Design the root fitting of a drone's folding arm, which joins the arm's tube to the hub's hinge.

- Datum: the hinge axis; x along the arm, z towards the tube.
- Tube: 30 mm outside, axis at z = 20, starting at x = -2.
- Hinge: 4 mm pin in a fork with a 22 mm gap.
- Spread, the arm rises 6 degrees and its root stops against an upright face 8 mm behind the pin. The face belongs to a bracket 34 mm wide that ends 37 mm above the pin. The wires come through the bracket's portal, 22 mm wide and open up to 27 mm above the pin.
- Folded, it lands on a rubber block whose face is parallel to the tube at z = 3, from x = 12 to 28.
- A latch's cam hook draws the arm up to its stop. It pulls towards the hub at x = 0.8, between z = 41 and 46.
- Three motor wires in a 7.5 mm braid enter the tube here and bend at every fold.
- Load: 26 N upward, 371 mm out.
- 1,600 a year; outdoors, dry.

One piece has to hold a tube, a hinge, two stops and a latch point in fixed relation, so it is milled from 6061-T6.

The tube is bonded into a 30.1 mm bore, 30 mm deep, and a cross hole at x = 11 takes an M3 bolt as a second hold. The barrel is 34 mm across, with flats 33 mm apart that seat the bolt's washers.

A lug 21.6 mm wide drops to the pin and leaves 0.4 mm in the fork. Ahead of it the underside is a flat keel at z = 3, which lands squarely on the rubber. The back is cut 6 degrees off square, so it stands upright against the stop when the arm is spread.

On top, a horn 8 mm wide meets the latch. Its face is crowned to a 6 mm radius, so the cam slides across it without catching an edge. The wires pass an 18 mm hole with a 2 mm rounded rim.

The model, in FreeCAD:

```python
"""Root sleeve. The origin lies on the tube's axis, 20 mm above the hinge axis, so z here is the brief's z less 20."""

import math
import FreeCAD as App
import Part
from FreeCAD import Vector

M3_CLOSE = 3.2
TUBE_PLAY = 0.1
RISE = 6
PIVOT_DROP = 20
PIVOT_D = 4
PORTAL_W = 22
BRACKET_FACE = -8
ARM_D = 30
ARM_START = -2
SLEEVE_D, SLEEVE_FLATS, SLEEVE_END, SLEEVE_BOLT_X, SLEEVE_FILLET = 34, 33, 28, 11, 4.2
SLEEVE_WAY, WAY_Z, WAY_RIM = 18, -3.5, 2  # the wire way and its round rim lie within the bracket's portal
LUG_W, KNUCKLE_R = PORTAL_W - 0.4, 4.5
HORN_W, HORN_TOP, HORN_FACE, HORN_CROWN, CROWN_Z = 8, 25, 0.8, 6, 20.5
SLEEVE_STOCK = -9


def turned(point, angle):
    c, s = math.cos(math.radians(angle)), math.sin(math.radians(angle))
    return (point[0] * c - point[1] * s, point[0] * s + point[1] * c)


def sleeve_back(z):
    """x of the sleeve's back, which stands upright against the bracket when the arm is spread."""
    return (BRACKET_FACE + (z + PIVOT_DROP) * math.sin(math.radians(RISE))) / math.cos(math.radians(RISE))


def flip(p):
    return Vector(p.x, -p.y, p.z)


def line(a, b):
    return Part.LineSegment(a, b).toShape()


def arc(a, b, centre):
    """The shorter arc from a to b."""
    middle = ((a - centre) + (b - centre)).normalize() * (a - centre).Length
    return Part.Arc(a, centre + middle, b).toShape()


def fillet_centre(wall, side):
    """Centre of the fillet between the barrel and an upright wall at y = wall, above (1) or below (-1) the axis."""
    y = wall + SLEEVE_FILLET
    return Vector(0, y, side * math.sqrt((SLEEVE_D / 2 + SLEEVE_FILLET) ** 2 - y ** 2))


def sleeve_section(horn):
    """Ahead of the lug, its underside is a flat keel that lands on the buffer."""
    r = SLEEVE_D / 2
    axis = Vector(0, 0, 0)
    flat_y = SLEEVE_FLATS / 2
    flat_z = math.sqrt(r ** 2 - flat_y ** 2)
    low = fillet_centre(LUG_W / 2, -1)
    high = fillet_centre(HORN_W / 2, 1)
    low_touch = low * (r / (r + SLEEVE_FILLET))
    high_touch = high * (r / (r + SLEEVE_FILLET))

    keel = Vector(0, LUG_W / 2, -r)
    keel_top = Vector(0, LUG_W / 2, low.z)
    flat_low = Vector(0, flat_y, -flat_z)
    flat_high = Vector(0, flat_y, flat_z)
    side = [
        line(keel, keel_top),
        arc(keel_top, low_touch, low),
        arc(low_touch, flat_low, axis),
        line(flat_low, flat_high),
        arc(flat_high, high_touch, axis),
    ]
    if horn:
        horn_foot = Vector(0, HORN_W / 2, high.z)
        horn_tip = Vector(0, HORN_W / 2, HORN_TOP)
        side += [arc(high_touch, horn_foot, high), line(horn_foot, horn_tip)]
        top = line(horn_tip, flip(horn_tip))
    else:
        top = arc(high_touch, flip(high_touch), axis)
    other_side = [e.mirror(axis, Vector(0, 1, 0)) for e in reversed(side)]
    return Part.Face(Part.Wire(side + [top] + other_side + [line(flip(keel), keel)]))


SLEEVE_BACK = App.Placement(Vector(sleeve_back(WAY_Z), 0, WAY_Z), App.Rotation(Vector(0, 1, 0), RISE))

# barrel and keel, with the horn at the rear
rear = sleeve_section(True).translated(Vector(SLEEVE_STOCK, 0, 0)).extrude(Vector(HORN_FACE - SLEEVE_STOCK, 0, 0))
front = sleeve_section(False).translated(Vector(HORN_FACE, 0, 0)).extrude(Vector(SLEEVE_END - HORN_FACE, 0, 0))
sleeve = rear.fuse(front).removeSplitter()

# lug with the hinge's knuckle
y = -LUG_W / 2
keel_z = -SLEEVE_D / 2
heel = turned((0, -KNUCKLE_R), -45)
heel_point = Vector(heel[0], y, heel[1] - PIVOT_DROP)
knuckle_front = Vector(KNUCKLE_R, y, -PIVOT_DROP)
lug_front = Vector(KNUCKLE_R, y, keel_z)
lug_back = Vector(SLEEVE_STOCK, y, keel_z)
heel_back = Vector(SLEEVE_STOCK, y, heel[1] + heel[0] - SLEEVE_STOCK - PIVOT_DROP)
lug_wire = Part.Wire([
    arc(heel_point, knuckle_front, Vector(0, y, -PIVOT_DROP)),
    line(knuckle_front, lug_front),
    line(lug_front, lug_back),
    line(lug_back, heel_back),
    line(heel_back, heel_point),
])
lug = Part.Face(lug_wire).extrude(Vector(0, LUG_W, 0))
sleeve = sleeve.fuse(lug).removeSplitter()

behind = Part.makeBox(40, 100, 100, Vector(-40, -50, -50))
sleeve = sleeve.cut(behind.transformed(SLEEVE_BACK.toMatrix()))

# the horn's face is crowned for the latch's cam
crown_x = HORN_FACE - HORN_CROWN
crown = Part.makeBox(2 * HORN_CROWN, 2 * HORN_W, HORN_TOP, Vector(crown_x, -HORN_W, CROWN_Z))
crown = crown.cut(Part.makeCylinder(HORN_CROWN, HORN_TOP, Vector(crown_x, 0, CROWN_Z)))
sleeve = sleeve.cut(crown).removeSplitter()

along = Vector(1, 0, 0)
sleeve = sleeve.cut(Part.makeCylinder((ARM_D + TUBE_PLAY) / 2, SLEEVE_END - ARM_START, Vector(ARM_START, 0, 0), along))
sleeve = sleeve.cut(Part.makeCone(ARM_D / 2, ARM_D / 2 + 0.4, 0.4, Vector(SLEEVE_END - 0.4, 0, 0), along))

way = Part.makeCylinder(SLEEVE_WAY / 2, -SLEEVE_STOCK, SLEEVE_BACK.Base, SLEEVE_BACK.Rotation.multVec(along))
sleeve = sleeve.cut(way).removeSplitter()
rim = [e for e in sleeve.Edges if isinstance(e.Curve, Part.Circle) and abs(e.Curve.Radius - SLEEVE_WAY / 2) < 1e-6]
sleeve = sleeve.makeFillet(WAY_RIM, rim)

for x, z, d in ((0, -PIVOT_DROP, PIVOT_D), (SLEEVE_BOLT_X, 0, M3_CLOSE)):
    sleeve = sleeve.cut(Part.makeCylinder(d / 2, 2 * SLEEVE_D, Vector(x, -SLEEVE_D, z), Vector(0, 1, 0)))

result = sleeve.removeSplitter()
Part.show(result)
```
